This is the covering for the base of the little finger on a data glove, 600 a year. Distances x run toward the fingertip from the front edge of the glove's palm and back panels. The knuckle lies at about x = 7 and the middle joint at about x = 40; that joint must stay bare. The hand's form is 37.5 mm wide at x = -1, 32 at 10, 24 at 22 and 22.4 at 36, and 21 to 22.5 mm high throughout. Its outer side lies 47.5, 49, 51.5 and 55 mm from the hand's middle line, measured over the knuckles' arch. The ring finger's covering meets it at a web 26.4 mm from that line, measured straight across. The finger is about 21.6 mm thick. The outer side should let air in. A cable channel is later sewn on top.

The covering must hold a cable channel in place and leave the middle joint free. I make it a tube of stretch knit 0.8 mm thick that ends at x = 36, 4 mm short of the joint. A mouth 20.8 mm high and 22.4 mm wide inside, with full corners, would measure 73 mm round. A round finger of 21.6 mm measures only 68 mm, so the tube would be 5 mm slack: it wouldn't grip, and the channel could wander. Over the 10 mm behind the mouth the last is therefore only about 18.3 mm high and wide, which with its full corners is 62 mm round, so that the finger stretches the knit by about a tenth. It is drawn in from the sides and from below, and the top keeps its height for the channel. The channel is sewn on while a round form of 21.6 mm stretches the mouth, so that its seams let the knit reach the finger's size.

At the rear it starts at x = -4, which gives a 4 mm lap with the palm and back panels. The cloth is drawn in by 0.55 mm there, so that it lies under them without a step. Toward the ring finger it is open, and runs 2 mm past the web for the seam.

Two 1.6 mm vents are punched in the outer side, at x = 13.5 and 25.

The last narrows from 37.5 to 18.4 mm and swings outward, so a straight sewn tube would crease. Heat-setting on the finger's last gives the shape, and the mouth is cut hot, which seals it without a hem.

CAD program (CadQuery, mm):

```python
"""Little stall. The grey tube round a finger, with a hot-cut mouth; behind the web it opens into its neighbours, and laps them.

The brief's x = 0 is x = 40 here. The hand's middle line lies at y = 3, and z runs out of the back of the hand.
"""

import math
import cadquery as cq

NEAR = -42
CLOTH = 0.8
ARCH, ARCH_Y, ARCH_Z = 86, 3, -0.7
STALL_HALF = 10.4
KNUCKLE_X = 36
SEAM_LAP, LAP_SINK = 4, 0.55  # the panels lap at their seams, and the lower one is drawn in under the upper
TUCKED = 41  # to here a stall lies under its neighbours
VENTS, VENT_D = ((53.5, -8), (65, -10)), 1.6  # x and z of two holes in the little finger's side
WEB_Y = -23.4
STALL = (  # x, v from, v to, w from; the last row is the mouth
    (33, -47, -10, -12.5), (39, -47.5, -10, -12), (50, -49, -17, -11.5), (62, -51.5, -27.5, -10.8),
    (66, -50.4, -31.8, -7.9), (76, -52.8, -34.4, -7.9))  # from 66 on it is 62 round inside, and grips a finger of 68


def sin(angle):
    return math.sin(math.radians(angle))


def cos(angle):
    return math.cos(math.radians(angle))


def on_arch(x, v, w=0):
    """A point v along the arch of the knuckles and w out from it."""
    return cq.Vector(x, ARCH_Y + (ARCH + w) * math.sin(v / ARCH), ARCH_Z - ARCH + (ARCH + w) * math.cos(v / ARCH))


def span(values, at):
    """The index of the last of the rising values that is not above at."""
    return sum(value <= at for value in values) - 1


def between(rows, count):
    """Rows at even steps, on curves that pass through the given ones and never overshoot them."""
    rates = [[(q - p) / (b[0] - a[0]) for p, q in zip(a, b)] for a, b in zip(rows, rows[1:])]
    means = [[2 * p * q / (p + q) if p * q > 0 else 0 for p, q in zip(a, b)] for a, b in zip(rates, rates[1:])]
    slopes, out = [rates[0], *means, rates[-1]], []
    for i in range(count):
        x = rows[0][0] + (rows[-1][0] - rows[0][0]) * i / (count - 1)
        k = min(span([row[0] for row in rows], x), len(rows) - 2)
        h = rows[k + 1][0] - rows[k][0]
        t = (x - rows[k][0]) / h
        out.append([(1 + 2 * t) * (1 - t) ** 2 * a + t * (1 - t) ** 2 * h * p + t * t * (3 - 2 * t) * b + t * t * (t - 1) * h * q
                    for a, b, p, q in zip(rows[k], rows[k + 1], slopes[k], slopes[k + 1])])
    return out


def section(x, v0, v1, w0, w1, corner, fullness, count=40):
    """Points round one section: flat above and below, with full round sides."""
    flat, fine = max((v1 - v0) / 2 - corner, 0), []
    for k in range(241):
        c, s = cos(1.5 * k - 90 + 0.01), sin(1.5 * k - 90 + 0.01)
        u, h = (math.copysign(abs(value) ** (2 / fullness), value) for value in (c, s))
        fine.append(cq.Vector(math.copysign(flat, c) + u * ((v1 - v0) / 2 - flat), h * (w1 - w0) / 2, 0))
    fine = [cq.Vector(0, (w0 - w1) / 2, 0), *fine[:-1], cq.Vector(0, (w0 - w1) / 2, 0)]
    run = [0]
    for a, b in zip(fine, fine[1:]):
        run.append(run[-1] + (b - a).Length)
    points = []
    for k in range(count):
        s = run[-1] * k / count
        i = span(run, s)
        p = fine[i] + (fine[i + 1] - fine[i]) * ((s - run[i]) / (run[i + 1] - run[i]))
        points.append(on_arch(x, (v0 + v1) / 2 + p.x, (w0 + w1) / 2 + p.y))
    return points


def last(rows, grow=0, past=0, tucked=-99):
    """A smooth solid through rows, grown all round by grow, and drawn in behind x = tucked; past draws out both ends."""
    rings = [section(*row) for row in between(rows, 14)]
    wires = []
    for i, ring in enumerate(rings):
        before, after, points = rings[max(i - 1, 0)], rings[min(i + 1, len(rings) - 1)], []
        shift = cq.Vector(past * ((i == len(rings) - 1) - (i == 0)), 0, 0)
        for k, at in enumerate(ring):
            out = (ring[(k + 1) % len(ring)] - ring[k - 1]).cross(cq.Vector(1, 0, 0)).normalized()
            run = after[k] - before[k]
            more = grow * math.hypot(1, run.dot(out) / run.x) - LAP_SINK * (at.x < tucked)
            points.append(at + shift + out * more)
        edge = cq.Edge.makeSpline(points, periodic=True, parameters=list(range(len(points) + 1)))
        wires.append(cq.Wire.assembleEdges([edge]))
    return cq.Workplane(obj=cq.Solid.makeLoft(wires))


def cloth(rows, grow=0, thick=CLOTH, tucked=-99):
    """Cloth stretched over a last."""
    return last(rows, grow + thick, 0, tucked).cut(last(rows, grow, 0.2, tucked))


# the stall's rows in full, with a run-out past its mouth
mouth_x, *mouth = STALL[-1]
rows = [(*row, STALL_HALF, 11, 3) for row in (*STALL, (mouth_x + 3, *mouth))]

y0, y1 = -90 - SEAM_LAP / 2, WEB_Y + SEAM_LAP / 2
panel = cq.Workplane(origin=(KNUCKLE_X, y0, -70)).box(mouth_x - KNUCKLE_X, y1 - y0, 140, centered=False)
vents = cq.Workplane("XZ", origin=(0, NEAR, 0)).pushPoints(VENTS).circle(VENT_D / 2).extrude(20)

result = cloth(rows, tucked=TUCKED).intersect(panel).cut(vents)
```
